A miniature motor needs two sliding contacts, one million a year, to feed a 1.8 mm commutator that turns both ways at up to 43,000 rpm. Each is carried by a flat terminal whose inner face lies 1.85 mm from the rotor's axis and is 1.3 mm wide, centred on the axis. Along the axis, the bare track is 1.0 mm long and the plastic end cap begins 0.8 mm from its front end; the rotor can move 0.1 mm. Contact force should be 0.02 to 0.05 N, since friction takes torque from a very weak motor. Current is 0.23 A, or 0.86 A for half a second in a jam.

Such a light, steady force calls for a thin leaf, so I stamp the brush from phosphor bronze 0.05 mm thick and 0.4 mm wide, and silver plate it for the contact. The strip is bent square. Its foot lies on the terminal and is laser welded there, and the leaf runs tangent to the commutator, 0.5 mm past the axis, so the track cannot catch its end in either direction.

The leaf is bent 7 degrees further than it sits. Over the 1.65 mm from bend to contact that is 0.2 mm of preload. The bend and the free top of the foot flex too, so I estimate the force at 0.03 N, still to be tested. The bending stress is highest in the free top of the foot, 1.83 mm from the contact: 0.03 × 1.83 / (0.4 × 0.05² / 6), about 330 MPa, which spring-temper bronze holds. The bend's inside radius is 0.15 mm, three thicknesses, to suit that temper.

The part in FreeCAD (millimetres):

```python
"""Brush. Leaf spring, drawn as it lies on the commutator.

The z axis is the rotor's and runs toward the end cap; z = 0 is the strip's front edge, 0.3 mm behind the bare track's front end.
"""

import math

import FreeCAD as App
import Part
from FreeCAD import Vector

COMMUTATOR_D = 1.8
TERMINAL_W = 1.3
TERMINAL_R = 1.85
BRUSH_T = 0.05
BRUSH_W = 0.4
BRUSH_BEND = 0.15
BRUSH_OVERHANG = 0.5


def angle_section(corner, leg_u, leg_v, thickness, radius):
    """A strip bent square: its outer corner, and its legs' signed lengths along both axes."""
    u, v = corner
    du, dv = (math.copysign(thickness, leg) for leg in (leg_u, leg_v))
    su, sv = (math.copysign(1, leg) for leg in (leg_u, leg_v))
    outer = radius + thickness
    # centre of the bend
    cu, cv = u + su * outer, v + sv * outer
    k = math.sqrt(0.5)

    p1 = Vector(u + leg_u, v, 0)
    p2 = Vector(cu, v, 0)
    p3 = Vector(u, cv, 0)
    p4 = Vector(u, v + leg_v, 0)
    p5 = Vector(u + du, v + leg_v, 0)
    p6 = Vector(u + du, cv, 0)
    p7 = Vector(cu, v + dv, 0)
    p8 = Vector(u + leg_u, v + dv, 0)
    outer_mid = Vector(cu - su * outer * k, cv - sv * outer * k, 0)
    inner_mid = Vector(cu - su * radius * k, cv - sv * radius * k, 0)

    edges = [
        Part.LineSegment(p1, p2).toShape(),
        Part.Arc(p2, outer_mid, p3).toShape(),
        Part.LineSegment(p3, p4).toShape(),
        Part.LineSegment(p4, p5).toShape(),
        Part.LineSegment(p5, p6).toShape(),
        Part.Arc(p6, inner_mid, p7).toShape(),
        Part.LineSegment(p7, p8).toShape(),
        Part.LineSegment(p8, p1).toShape(),
    ]
    return Part.Face(Part.Wire(edges))


back = COMMUTATOR_D / 2 + BRUSH_T
strip = angle_section((TERMINAL_R, back), -TERMINAL_R - BRUSH_OVERHANG, -back - TERMINAL_W / 2, BRUSH_T, BRUSH_BEND)
brush = strip.extrude(Vector(0, 0, BRUSH_W))

result = brush
Part.show(result)
```
